- Encloses the drives and 220 V wiring on a robot's outer arm. Datum: elbow axis and the tray's rim, z 0; the nose is at x −275.
- Tray outline: radius 62 at the elbow, 56.5 at the nose, joined by tangents. A separate ring, screwed round the outer 7.5 mm of the rim at six points, clamps the cover's edge.
- Inside: a 60 mm square motor at x 0, 79 high; a 40 mm square motor at x −113, 152 high.
- Top panel: face at z 185.5; M3 threads at (−93, ±30), (−55, ±31), (18, ±25.5). Its fittings lie within x −103 to 19, y ±27, and must pass through, as must two screw heads, 9.5 across, at (−37, ±27).
- At the nose a fixed 40 mm tube rises to z 158.5; no contact allowed. A trim ring with a 55.5 mm spigot and three M3 threads on 49 mm sits round it.
- A cable conduit leaves the panel at x 0 through an elbow that reaches to x 41 and unclips. With the elbow off, the cover lifts straight up for service, along the conduit.
- 1,500 a year, 5 to 40 °C.

It has to be flame retardant, because mains-level wiring lies inside, and 1,500 a year pays for a mould. So it is ABS V0, injection moulded with 3 mm walls and drawn straight up. The skirt leans in 2.8° for the draw.

The roof is 188.5 mm high over the panel, slopes down across the tall motor, and is about 122 mm high at the nose, where little height is needed. At the nose a turret rises to 153 mm. Its shelf carries the trim ring, and the 43 mm hole clears the tube by 1.5 mm.

An opening 55 mm wide in the roof lets the panel's fittings through, with six screw holes round it.

The foot ends in a lip 5 mm wide and 2 mm thick for the clamping ring, notched at each of the ring's six screws. Inside corners are rounded to 1.5 mm.

CAD program (CadQuery, mm):

```python
"""Cover."""

import cadquery as cq
from math import acos, atan2, copysign, cos, degrees, radians, sin, tan

OUTER_LINK = 275
CLEARANCE = {3: 3.4, 4: 4.5, 5: 5.5, 8: 9}
NOSE_X = -OUTER_LINK
TAIL_R = 62
NOSE_R = 56.5
BAND_W = 7.5
BAND_SCREW_IN = 3.4
COVER_LIP = (5, 2)
LIP_NOTCH_D = 7.6
COVER_H, COVER_DRAFT, COVER_WALL, COVER_BEVEL = 188.5, 2.8, 3, (4, 5.5)
ROOF_LINE = [(-335, 119), (-151, 147), (-118, COVER_H)]  # nose, knee, crest
CREASE_LINE = [(-335, 103), (-145, 139), (-115, COVER_H - 4)]
KNEE_R, CREST_R, BEVEL_BLEND, TURRET_BLEND = 25, 8, 3, 2
COVER_FILLET, LIP_FILLET, RIM_FILLET, HEAD_SEAT_D = COVER_WALL / 2, 1, 0.7, 6.4  # inside corners, the roots of lip and turret rim, flats for the turret's screws
TURRET_D = 62
TURRET_TOP = 153
TURRET_HOLE = 43
TURRET_CIRCLE = 49
TURRET_DRAFT = 3
HATCH_FRONT, HATCH_BACK, HATCH_W, HATCH_SCALLOP_D, HATCH_EAR_D = -108, 22, 55, 11, 11
TOP_SCREWS = [(x, side * y) for x, y in ((-93, 30), (-55, 31), (18, 25.5)) for side in (-1, 1)]
PILLARS = [(-37, -27), (-37, 27)]


def polar(r, angle, x=0):
    return (x + r * cos(radians(angle)), r * sin(radians(angle)))


def circle_of(d, count, start=0, x=0):
    return [polar(d / 2, start + 360 * k / count, x) for k in range(count)]


BAND_SCREWS = [(x, side * (TAIL_R - BAND_SCREW_IN + (NOSE_R - TAIL_R) * x / NOSE_X)) for x in (NOSE_X - 3, -72) for side in (-1, 1)]
BAND_SCREWS += [polar(TAIL_R - BAND_SCREW_IN, side * 33) for side in (-1, 1)]


def boss(d, z0, z1, at):
    return cq.Workplane("XY", origin=(0, 0, z0)).pushPoints(at).circle(d / 2).extrude(z1 - z0)


def drafted(d, z0, z1, x, draft):
    """A round boss or core, d across at z0, that narrows toward z1."""
    r1 = d / 2 - abs(z1 - z0) * tan(radians(draft))
    return (
        cq.Workplane("XZ", origin=(x, 0, 0))
        .polyline([(0, z0), (d / 2, z0), (r1, z1), (0, z1)])
        .close()
        .revolve(360, (0, 0, 0), (0, 1, 0))
    )


def hull(r0, r1, x1):
    """Two circles, at the origin and at x1, joined by their tangents."""
    lean = degrees(acos((r0 - r1) / x1))
    return (
        cq.Workplane("XY")
        .moveTo(*polar(r0, -lean))
        .threePointArc((-copysign(r0, x1), 0), polar(r0, lean))
        .lineTo(*polar(r1, lean, x1))
        .threePointArc((x1 + copysign(r1, x1), 0), polar(r1, -lean, x1))
        .close()
    )


def tray_plan(inset):
    return hull(TAIL_R - inset, NOSE_R - inset, NOSE_X)


def under_roof(line, bevel, wall):
    """The drafted skirt, cut off along a side-view line."""
    points = [(x + wall / 2, z - wall) for x, z in line]
    corner = (points[0][0], -1)
    side = cq.Sketch().polygon([corner, (TAIL_R, -1), (TAIL_R, points[-1][1]), *points[::-1], corner])
    for point, r in zip(points[1:], (KNEE_R + wall, CREST_R - wall)):
        side = side.reset().vertices(cq.selectors.NearestToPointSelector((*point, 0))).fillet(r)
    side = side.reset()
    profile = cq.Workplane("XZ", origin=(0, TAIL_R, 0)).placeSketch(side).extrude(2 * TAIL_R)
    skirt = hull(TAIL_R - BAND_W - bevel[0] - wall, NOSE_R - BAND_W - bevel[1] - wall, NOSE_X)
    return skirt.extrude(COVER_H + 1, taper=COVER_DRAFT).intersect(profile)


def roof_and_rim(body):
    roof = [face for face in body.faces().vals() if face.normalAt().z > 0.2]
    edges = [edge for face in roof for edge in face.Edges()]
    rim = [edge for edge in edges if sum(edge.isSame(other) for other in edges) == 1]
    return roof, sorted(rim, key=lambda edge: atan2(round(edge.positionAt(0.5).y) + 1, edge.positionAt(0.5).x - NOSE_X / 2))


def cover_body(wall=0):
    """Skirt and roof, joined by a bevel that narrows from the nose to the top."""
    skirt = under_roof(CREASE_LINE, (0, 0), wall)
    roof, eaves = roof_and_rim(under_roof(ROOF_LINE, COVER_BEVEL, wall))
    faces = roof + [face for face in skirt.faces().vals() if face.normalAt().z < 0.2]
    crease = roof_and_rim(skirt)[1]
    for low, high in zip(crease, eaves):
        same_way = (low.endPoint() - low.startPoint()).dot(high.endPoint() - high.startPoint()) > 0
        rails = (low, high) if same_way else [cq.Wire.assembleEdges([edge]) for edge in (low, high)]
        faces += cq.Face.makeRuledSurface(*rails).Faces()
    body = cq.Workplane(obj=cq.Solid.makeSolid(cq.Shell.makeShell(faces)).fix())

    def nearest(point):
        return min(body.edges().vals(), key=lambda edge: (edge.positionAt(0.5) - point).Length)

    bends = [nearest(edge.positionAt(0.5)) for edge in crease + eaves]
    body = body.newObject(bends).fillet(COVER_FILLET if wall else BEVEL_BLEND)
    body = body.union(drafted(TURRET_D - 2 * wall, TURRET_TOP - 2 * wall, CREASE_LINE[0][1], NOSE_X, -TURRET_DRAFT))
    if wall:
        return body.faces(cq.selectors.NearestToPointSelector((NOSE_X, 0, TURRET_TOP))).edges().fillet(COVER_FILLET)
    return (
        body.edges("%ELLIPSE")
        .edges(cq.selectors.NearestToPointSelector((NOSE_X, 0, ROOF_LINE[0][1])))
        .fillet(TURRET_BLEND)
    )


def hatch():
    """The opening over the top panel; with the conduit's elbow unclipped, the cover lifts past the fittings and along the conduit."""
    z = COVER_H - COVER_WALL
    return (
        cq.Workplane("XY", origin=((HATCH_FRONT + HATCH_BACK) / 2, 0, z))
        .rect(HATCH_BACK - HATCH_FRONT, HATCH_W)
        .extrude(COVER_WALL)
        .edges("|Z and >X")
        .fillet(HATCH_BACK)
        .edges("|Z and <X")
        .fillet(4)
        .union(boss(HATCH_SCALLOP_D, z, COVER_H, PILLARS))
        .cut(boss(HATCH_EAR_D, z, COVER_H, TOP_SCREWS[:4]))
    )


def cover_outside():
    shelf = TURRET_TOP - COVER_WALL
    body = tray_plan(BAND_W - COVER_LIP[0]).extrude(COVER_LIP[1], taper=COVER_DRAFT).union(cover_body())
    lip = body.faces("|Z").filter(lambda face: abs(face.Center().z - COVER_LIP[1]) < 0.01).val()
    return (
        body.newObject(lip.innerWires()[0].Edges())
        .fillet(LIP_FILLET)
        .cut(boss(LIP_NOTCH_D, 0, COVER_LIP[1] + LIP_FILLET, BAND_SCREWS))
        .cut(drafted(TURRET_D - 2 * COVER_WALL, TURRET_TOP, shelf, NOSE_X, 1))
        .faces(cq.selectors.NearestToPointSelector((NOSE_X, 0, shelf)))
        .edges()
        .fillet(RIM_FILLET)
    )


def cover_room():
    shelf, screws = TURRET_TOP - COVER_WALL, circle_of(TURRET_CIRCLE, 3, 0, NOSE_X)
    return (
        cover_body(COVER_WALL)
        .union(hatch())
        .union(boss(CLEARANCE[3] + 0.4, COVER_H - COVER_WALL, COVER_H, TOP_SCREWS))
        .union(boss(TURRET_HOLE, shelf - COVER_WALL, shelf, [(NOSE_X, 0)]))
        .union(boss(CLEARANCE[3], shelf - COVER_WALL, shelf, screws))
        .union(boss(HEAD_SEAT_D, shelf - COVER_WALL - COVER_FILLET, shelf - COVER_WALL, screws))
    )


result = cover_outside().cut(cover_room())
```
